- Joins a flapping wing's spar, its gear and its return spring to one shaft. It swings ±90 degrees at 30 Hz.
- Datum: shaft axis; z = 0 on the gear's outer face; x along the spar.
- Shaft: 1.48 rod, right through.
- Gear: from z 0 to -1.2, bore 6.6, open for 65 degrees either side of +x. Two 1 mm dowels at y ±4.8 stand 1.8 out of it. The gear must be trued to the shaft before it is fixed.
- Spar: 0.8 tube along x at z 1.2, starting at x 3.6; the wing's film begins at x 7.7.
- Spring: coil 4.1 inside and 5.7 outside, from z -7.9 up. Its end leg, 0.8 by 0.4, runs along +x at y -2.45, z 1.23, to x 6.7. It brings 18.9 N mm each way and narrows slightly as it winds.
- Bearing: inner ring 2.3 diameter, face at z 2.7; nothing may touch its outer ring.
- 40 a year, light as possible.

Spar, spring leg and gear meet within a few millimetres, so one resin print holds them all; machining a cup with a core inside it would be slow for forty pieces. It is printed with the core upward, and the cup drains through the leg's slot.

The core is an arbor of 3.6 mm. Wound up by a quarter turn, the coil's bore shrinks to about 4.04, so it stays free. The cup round it has a 6.1 bore. Its slot is open toward the gear, so the spring slides in from below, and the leg is bonded along the slot.

A nose beside the slot takes the spar in a socket 3.5 mm deep, 0.85 in diameter for a bond line. The nose stops at x 7.1, short of the film.

The dowel seats are 1.15 mm, which lets the jig shift the gear by 0.075 each way before the bond sets. A collar of 2.2 mm meets only the bearing's inner ring. The bore, dowel seats and socket are drilled in one jig.

The part in CadQuery (millimetres):

```python
"""Wing holder. A cup over the spring's end, with the spring's arbor inside it, the gear's seat round it and the spar's socket; z = 0 lies on the gear."""

from math import cos, radians, sin
import cadquery as cq

SPAR_Z = 40.1  # leading edges from the body's middle
END_Z = 43.2  # end supports from the body's middle
DOWEL_D, DOWEL_L = 1, 3
MODULE = 0.3
HELIX = 12  # right hand on the pinion, left on the gear, so that each tooth takes over well before the last lets go
TRANSVERSE_MODULE = MODULE / cos(radians(HELIX))
GEAR_TEETH = 82
PROFILE_SHIFT = 0.65  # plus on the pinion, so that it is not undercut; minus on the gear
GEAR_R = TRANSVERSE_MODULE * GEAR_TEETH / 2 + MODULE * (1 - PROFILE_SHIFT)
GEAR_Z, GEAR_T = 37.7, 1.2
GEAR_HALF_ARC = 115
GEAR_PINS = [(0, -4.8), (0, 4.8)]  # two dowels hold the gear on the holder and take its torque without play
GEAR_PIN_SEAT_D = DOWEL_D + 0.15  # in the holder; the dowels are bonded while a jig holds the teeth true to the holder's bore
LEAD_IN = 0.3
SHAFT_D = 1.5
SUPPORT_H = 3.2
SPRING_R, SPRING_Z = 2.45, 31.2  # the height is that of the mount's leg
WIRE_W, WIRE_H = 0.8, 0.4  # across the axis and along it; coiling thickens its inner edge, for which the pitch leaves room
SPRING_TURNS, SPRING_PITCH = 19, 0.47
SPRING_TOP_Z = SPRING_Z + SPRING_TURNS * SPRING_PITCH
LEG_PLAY = 0.1  # bond line in the holder's slot
CUP_D, CUP_BORE, CUP_TOP_Z = 7.4, 6.1, 41.3
ARBOR_D = 3.6  # 0.9 of the coil's bore when it is wound up
HUB_COLLAR_D = 2.2  # bears on the inner ring only
FLANGE_D, FLANGE_T = 8, 0.6  # the gear's seat
PIN_BOSS_D = 2.4
NOSE_W, NOSE_X, NOSE_TOP_Z, NOSE_R = 2.6, 7.1, 41, 0.4
FAN_R, FAN_PLAY = 6, 0.1  # the fan that lies in the gear's notch
SPAR_D, SPAR_FOOT = 0.8, 3.6
SPAR_BORE = SPAR_D + 0.05  # bond line


def polar(r, angle):
    return r * cos(radians(angle)), r * sin(radians(angle))


def gear_notch():
    """The part of the wheel that never meets the pinion."""
    edge = 180 - GEAR_HALF_ARC
    return cq.Workplane("XY").polyline([(0, 0), polar(3 * GEAR_R, -edge), polar(3 * GEAR_R, edge)]).close()


HOLDER_Z = GEAR_Z + GEAR_T

fan = (
    gear_notch()
    .offset2D(-FAN_PLAY)
    .extrude(-GEAR_T)
    .intersect(cq.Workplane("XY").circle(FAN_R).extrude(-GEAR_T))
)
ceiling = SPRING_TOP_Z + (WIRE_H + LEG_PLAY) / 2 - HOLDER_Z
arbor_end, collar_top = SPRING_Z - WIRE_H / 2 - HOLDER_Z, END_Z - SUPPORT_H / 2 - HOLDER_Z

pin_bosses = (
    cq.Workplane("XY")
    .slot2D(2 * GEAR_PINS[1][1] + PIN_BOSS_D, PIN_BOSS_D, 90)
    .pushPoints(GEAR_PINS)
    .circle(GEAR_PIN_SEAT_D / 2)
    .extrude(DOWEL_L - GEAR_T)
)

# the coil's room and its leg's slot
coil_room = cq.Workplane("XY", origin=(0, 0, ceiling)).circle(CUP_BORE / 2).extrude(-ceiling - GEAR_T)
leg_slot = (
    cq.Workplane("XY", origin=(0, 0, ceiling))
    .center(NOSE_X / 2, -SPRING_R)
    .rect(NOSE_X, WIRE_W + LEG_PLAY)
    .extrude(-ceiling - GEAR_T)
)

arbor = cq.Workplane("XY", origin=(0, 0, arbor_end)).circle(ARBOR_D / 2).extrude(ceiling - arbor_end)
spar_socket = (
    cq.Workplane("YZ", origin=(SPAR_FOOT, 0, SPAR_Z - HOLDER_Z))
    .circle(SPAR_BORE / 2)
    .extrude(NOSE_X)
)

holder = (
    cq.Workplane("XY", origin=(0, -NOSE_W / 2 - SPRING_R, 0))
    .box(NOSE_X, NOSE_W + SPRING_R, NOSE_TOP_Z - HOLDER_Z, centered=False)
    .edges("|X and >Z")
    .fillet(NOSE_R)
    .union(cq.Workplane("XY").circle(CUP_D / 2).extrude(CUP_TOP_Z - HOLDER_Z))
    .union(cq.Workplane("XY").circle(FLANGE_D / 2).extrude(FLANGE_T))
    .union(cq.Workplane("XY").circle(HUB_COLLAR_D / 2).extrude(collar_top))
    .union(pin_bosses)
    .union(fan)
    .cut(coil_room)
    .cut(leg_slot)
    .union(arbor)
    .edges("<Z")
    .chamfer(LEAD_IN)
    .cut(
        cq.Workplane("XY", origin=(0, 0, arbor_end))
        .circle(SHAFT_D / 2)
        .extrude(collar_top - arbor_end)
    )
    .cut(spar_socket)
)

result = holder
```
